- Joins a level tube and a girder chord to an upright that continues past them, in the stand of a carbon frame.
- Datum: where the two tubes' axes cross.
- Upright: 40 mm carbon tube, pushed through from below during assembly and bonded; it runs on 270 mm to the next joint.
- Level tube: 40 mm carbon, bonded, square to the upright, ending 23.5 mm from the datum.
- Girder chord: a 54 mm flange, square to both tubes, seats 27 mm from the datum. It has a 15.95 mm pilot 3 long and four M4 screws on a 31 mm square.
- Opposite the girder, a 2.5 mm cover finishes 27 mm from the datum and follows this part's outline.
- The girder's end weighs up to 250 N.
- 40 a year: each frame has one at either end, in mirrored positions.

Because the upright runs on, its seat is a plain 40.2 mm bore right through, 54 mm long, chamfered at both mouths so that the tube enters from either end. The level tube's seat is 22 mm deep and stops 2.9 mm short of that bore, so glue from one seat doesn't run into the other.

The block is milled from 6061, 72 x 54 mm and 51.5 mm thick, with the cover making up 54. It leaves 6.9 mm of metal beside the upright, and 4.4 mm under the cover. Anodising keeps it from corroding against the carbon.

Everything is symmetrical about the level plane: four M3 cover threads at 21 mm, two 3 mm glue ports on the centre line, and the girder's pilot and four M4 threads. Turned upside down, the same part fits the mirrored stand, so one program and one fixture make all 40.

CAD program (OpenSCAD, mm):

```openscad
// Middle node.

$fn = 96;

PITCH = [[3, 0.5], [4, 0.7], [5, 0.8], [6, 1], [8, 1.25], [10, 1.5], [12, 1.5], [16, 1.5]];
CORE = [[3, 2.5], [4, 3.3], [5, 4.2], [6, 5], [8, 6.8], [10, 8.5], [12, 10.5], [16, 14.5]];
DRILL_POINT = 118;
LEAD = 0.5; // lead-in of bores and spigots
BOND = 0.2; // glue gap, on the diameter
LEG_D = 40;
NODE = 27;
MID_REACH = 45;
COVER_T = 2.5;
NODE_FRONT = COVER_T - NODE;
MID_OUTLINE = [[-MID_REACH, -NODE], [NODE, -NODE], [NODE, NODE], [-MID_REACH, NODE]];
MID_SCREWS = [for (x = [-21, 21], z = [-21, 21]) [x, z]];
SEAT_D = LEG_D + BOND;
CROSS_END = 23;
MID_SEATS = [[90, NODE, 2 * NODE], [180, MID_REACH, MID_REACH - CROSS_END]]; // angle, mouth, depth
PORT_D = 3; // glue ports
PORT_DEPTH = 7;
COVER_TAP = 7;
SHOE_TAP = 7.5;
PILOT_D = 16;
PILOT_L = 3;
SHOE_HOLES = [for (x = [-15.5, 15.5], z = [-15.5, 15.5]) [x, z]];
eps = 0.01;

function point_of(d) = d / 2 / tan(DRILL_POINT / 2);

function core_depth(m, depth) = depth + 2.5 * lookup(m, PITCH);

function ray(angle, length = 1) = [length * cos(angle), length * sin(angle)];

// Holes run down from z = 0.
module lead_in(d, lead) {
    translate([0, 0, -lead - eps])
        cylinder(h = lead + 2 * eps, r1 = d / 2 - eps, r2 = d / 2 + lead + eps);
}

module bore(d, depth, lead = 0) {
    translate([0, 0, -depth])
        cylinder(h = depth + eps, d = d);
    if (lead > 0)
        lead_in(d, lead);
}

module drilled(d, depth) {
    rotate_extrude()
        polygon([[0, -depth - point_of(d)], [d / 2, -depth], [d / 2, eps], [0, eps]]);
}

module tapped(m, depth) {
    drilled(lookup(m, CORE), core_depth(m, depth));
    bore(m, depth);
}

module seat(angle, mouth, depth) {
    rotate([0, 90 - angle, 0]) {
        translate([0, 0, mouth])
            bore(SEAT_D, depth, LEAD);
        if (depth == 2 * mouth)
            mirror([0, 0, 1])
                translate([0, 0, mouth])
                    lead_in(SEAT_D, LEAD);
    }
}

difference() {
    translate([0, NODE, 0])
        rotate([90, 0, 0])
            linear_extrude(height = NODE - NODE_FRONT)
                polygon(MID_OUTLINE);

    for (s = MID_SEATS)
        seat(s[0], s[1], s[2]);

    // front face: cover screws and glue ports
    translate([0, NODE_FRONT, 0])
        rotate([90, 0, 0]) {
            for (p = MID_SCREWS)
                translate(p)
                    tapped(3, COVER_TAP);
            for (s = MID_SEATS)
                translate(ray(s[0], s[1] - s[2] / 2))
                    bore(PORT_D, PORT_DEPTH);
        }

    // back face: pilot and shoe screws
    translate([0, NODE, 0])
        rotate([-90, 0, 0]) {
            bore(PILOT_D, PILOT_L + LEAD, LEAD);
            for (p = SHOE_HOLES)
                translate(p)
                    tapped(4, SHOE_TAP);
        }
}
```
